An interphase reactor has two upright foil coils side by side, and the last turn of each must pass 1,500 A of direct current, continuously, to a copper bar beside it, although coil and bar grow differently as they warm. Taken from the plane midway between the coils and from a coil's lower end, the coil's flat outer face is 153 mm out and 210 mm high, with foil 200 mm high; the bar lies between 190 and 270 mm out, its top face 77 mm up, with M10 bolts at 225 and 255 mm. An air baffle 168 to 173 mm up leaves an opening 70 mm wide that ends 205 mm out, and 400 pieces a year are wanted.

Coil face and bar are only 37 mm apart, and a short straight link between them would be stiff: any difference in growth would load the brazed joint. So the lead leaves the coil at the top, arches over and comes down again. The outer leg, about 150 mm long, can flex.

It is bent from 60 x 10 mm copper bar, which gives 1,500 / 600 = 2.5 A/mm2. Sawing, bending and drilling suit 400 a year. The inner leg starts 10 mm above the coil's lower end and lies along nearly the whole height of the foil, so the current leaves the foil across its width.

The outer leg's far face is 200 mm out, 5 mm inside the baffle's opening. The palm runs to the bar's outer edge and has two 11 mm holes for the M10 bolts. Every bend has an inside radius of 10 mm, equal to the thickness.

CAD program (build123d, mm):

```python
"""Reactor lead. From the last turn to a star bar; the arch takes up expansion."""

from build123d import *

SKID_H = 90
DECK_T = 2
FLOOR_Z = SKID_H + DECK_T
TUBE = 40
BED_Z = FLOOR_Z + TUBE
FOOT_T = 15
BEAM_H = 160
BEAM_Z = BED_Z + FOOT_T
BLOCK_H = 60
COIL_Z = BEAM_Z + BEAM_H + BLOCK_H
LEAD_T = 8
LEAD_CLEAR = 24
LEAD_INSET = 10
STAR_BAR_W = 80
STAR_BAR_X = 230
STAR_BOLT_XS = (225, 255)
STAR_BAR_Z = COIL_Z - LEAD_CLEAR - LEAD_T / 2  # its top
REACTOR_STRIP = 80
REACTOR_PITCH = 160
REACTOR_COIL_H = 210
REACTOR_BLOCK_H = 25
REACTOR_WINDING = (15, 33)
RUNNER_T = 10
CHANNEL_Z = BEAM_Z + RUNNER_T
REACTOR_COIL_Z = CHANNEL_Z + REACTOR_STRIP + REACTOR_BLOCK_H
TAIL_W = 60
TAIL_T = 10
TAIL_KNEE = 195
CLEAR = {3: 3.4, 4: 4.5, 5: 5.5, 6: 6.6, 8: 9, 10: 11, 12: 13.5, 16: 17.5}
X, Y, Z = Vector(1, 0, 0), Vector(0, 1, 0), Vector(0, 0, 1)
UP = (Align.CENTER, Align.CENTER, Align.MIN)
CUT = Mode.SUBTRACT


def at(point, way=Z, across=None):
    """A place whose z points along way and whose x along across."""
    return Location(Plane(point, x_dir=across or (Y if abs(way.X) > 0.5 else X), z_dir=way))


def drill(d, points, way, depth, mode=CUT):
    with Locations(*[at(point, way) for point in points]):
        Cylinder(d / 2, depth, align=UP, mode=mode)


def bent_strip(plane, path, width, t):
    """Strip bent along the middle line path, with an inside radius of one thickness."""
    with BuildSketch(plane) as edge_on:
        with BuildLine():
            FilletPolyline(*path, radius=1.5 * t)
        trace(line_width=t)
    extrude(edge_on.sketch, amount=width / 2, both=True)


REACTOR_EDGE = (REACTOR_PITCH + REACTOR_STRIP) / 2
TAIL_XS = (REACTOR_EDGE + REACTOR_WINDING[0] - TAIL_T / 2, REACTOR_EDGE + REACTOR_WINDING[1] + TAIL_T / 2)
TAIL_ARCH = REACTOR_COIL_H + LEAD_CLEAR
TAIL_PALM = STAR_BAR_Z + TAIL_T / 2 - REACTOR_COIL_Z
REACTOR_LEAD_PATH = [(TAIL_XS[1], LEAD_INSET), (TAIL_XS[1], TAIL_ARCH), (TAIL_KNEE, TAIL_ARCH), (TAIL_KNEE, TAIL_PALM), (STAR_BAR_X + STAR_BAR_W / 2, TAIL_PALM)]

with BuildPart() as lead:
    bent_strip(Plane.XZ, REACTOR_LEAD_PATH, TAIL_W, TAIL_T)
    drill(CLEAR[10], [(x, 0, TAIL_PALM - TAIL_T / 2) for x in STAR_BOLT_XS], Z, TAIL_T)

result = lead.part
```
